This rail is the outer left edge of the mower's hood cage. It guards the hood from branches and carries a lamp.

Coordinates are in mm: x from the machine's centre (left negative), y rearward, z from the ground at mid cut. All are for the rail's centre line.
- Front foot: (−338, −541, 228), upright.
- Edge of the front panel: straight from (−338, −541, 335) to (−468, −359, 512).
- Four cross bars and the lamp: on the straight from there to (−555, 28, 598).
- Rear bar: meets it squarely at (−492, 444, 567).
- Rear foot: (−338, 620, 284), upright.

The body comes down 60 mm from this position, and swings 12 mm rearward as it does. The track and the left gearmotor below then must stay clear. The track's top is at z = 449 near y = 490. The gearmotor's worm housing ends at y = 566; it spans x = −422 to −346 and z = 367 to 443, with its long edges rounded to 24 mm. Branches press with up to 500 N anywhere. 150 a year.

Six straights in one continuous piece leave no joints along the edge that branches slide on. So the rail is bent from a single tube, S235, 32 mm outside with a 2 mm wall. All five bends have the same 64 mm radius, twice the diameter, and need one bending tool.

The second and third straights follow the panel edge and the line of the bars. The fourth runs inward and down to (−478, 540, 560), through the rear bar's joint. With the body fully lowered, the tube still clears the track by over 30 mm. From there the rail drops to its upright rear leg. On the way it passes behind the gearmotor's worm housing, with only 7 mm to spare when the body is fully lowered.

The longest stretch without a bar, from the front foot to the first one, is about 535 mm. A 500 N branch in its middle bends it with 67 N m. The tube's section modulus is 1,330 mm³, so the stress is about 50 MPa.

The part in CadQuery (millimetres):

```python
"""Left side rail."""

import math
import cadquery as cq

WALL_X = 310
WALL_T = 3
PANEL_Y, PANEL_Z, PANEL_LEAN, PANEL_L, PANEL_HALF, PANEL_FOLD, SKIN = -590, 360, 38, 356, 174, 15, 2
RAIL_D, RAIL_WALL, RAIL_BEND, RAIL_SUNK = 32, 2, 64, 10
RAIL_KNEE, RAIL_ELBOW, SHOULDER_X, SHOULDER_Z = (171, 10), (306, 262), 555, 598
RAIL_TAIL, RAIL_DROP_Z, LEG_Y = (478, 540, 560), 440, 620
FOOT_OFF = 28
FOOT_ZS = (228, 284)
BROW_X = 185
ROOF_Y = -120
ROOF_Z = 672
TOP_RAIL_X = WALL_X - WALL_T - FOOT_OFF


def sin(degrees):
    return math.sin(math.radians(degrees))


def cos(degrees):
    return math.cos(math.radians(degrees))


def bent_tube(corners, diameter, wall, radius):
    points = [cq.Vector(c) for c in corners]
    edges, tip = [], points[0]
    for a, b, c in zip(points, points[1:], points[2:]):
        into, out = (b - a).normalized(), (c - b).normalized()
        cut = radius * math.tan(into.getAngle(out) / 2)
        edges += [
            cq.Edge.makeLine(tip, b - into * cut),
            cq.Edge.makeTangentArc(b - into * cut, into, b + out * cut),
        ]
        tip = b + out * cut
    edges.append(cq.Edge.makeLine(tip, points[-1]))
    start = cq.Plane(origin=points[0], normal=points[1] - points[0])
    return (
        cq.Workplane(start)
        .circle(diameter / 2)
        .circle(diameter / 2 - wall)
        .sweep(cq.Wire.assembleEdges(edges))
    )


PANEL = cq.Plane((0, PANEL_Y, PANEL_Z), (1, 0, 0), (0, -cos(PANEL_LEAN), sin(PANEL_LEAN)))


def on_wing(out, up, deep=0):
    """Point on the panel's right wing, which folds back about an axis 2 * SKIN under the panel's face."""
    rise = 2 * SKIN - deep
    return PANEL.toWorldCoords((
        PANEL_HALF + rise * sin(PANEL_FOLD) + out * cos(PANEL_FOLD),
        up,
        -2 * SKIN + rise * cos(PANEL_FOLD) - out * sin(PANEL_FOLD),
    ))


BROW_SUNK, BROW_UP = 15.3, 9
BROW = PANEL.toWorldCoords((BROW_X, PANEL_L + BROW_UP, -BROW_SUNK))
CROWN = cq.Vector(TOP_RAIL_X, ROOF_Y, ROOF_Z)
KNEE, ELBOW = on_wing(*RAIL_KNEE, RAIL_SUNK), on_wing(*RAIL_ELBOW, RAIL_SUNK)
BAR_NORMAL = (CROWN - BROW).cross(ELBOW - BROW).normalized()  # the shoulder bars lie in one plane
CORNER = cq.Vector(
    SHOULDER_X,
    ELBOW.y - BAR_NORMAL.dot(cq.Vector(SHOULDER_X, ELBOW.y, SHOULDER_Z) - ELBOW) / BAR_NORMAL.y,
    SHOULDER_Z,
)
TAIL = cq.Vector(RAIL_TAIL)
SIDE_RAIL = [
    cq.Vector(KNEE.x, KNEE.y, FOOT_ZS[0]), KNEE, ELBOW, CORNER, TAIL,
    cq.Vector(WALL_X + FOOT_OFF, LEG_Y, RAIL_DROP_Z), cq.Vector(WALL_X + FOOT_OFF, LEG_Y, FOOT_ZS[1]),
]


def make_right_side_rail():
    return bent_tube(SIDE_RAIL, RAIL_D, RAIL_WALL, RAIL_BEND)


result = make_right_side_rail().mirror("YZ")
```
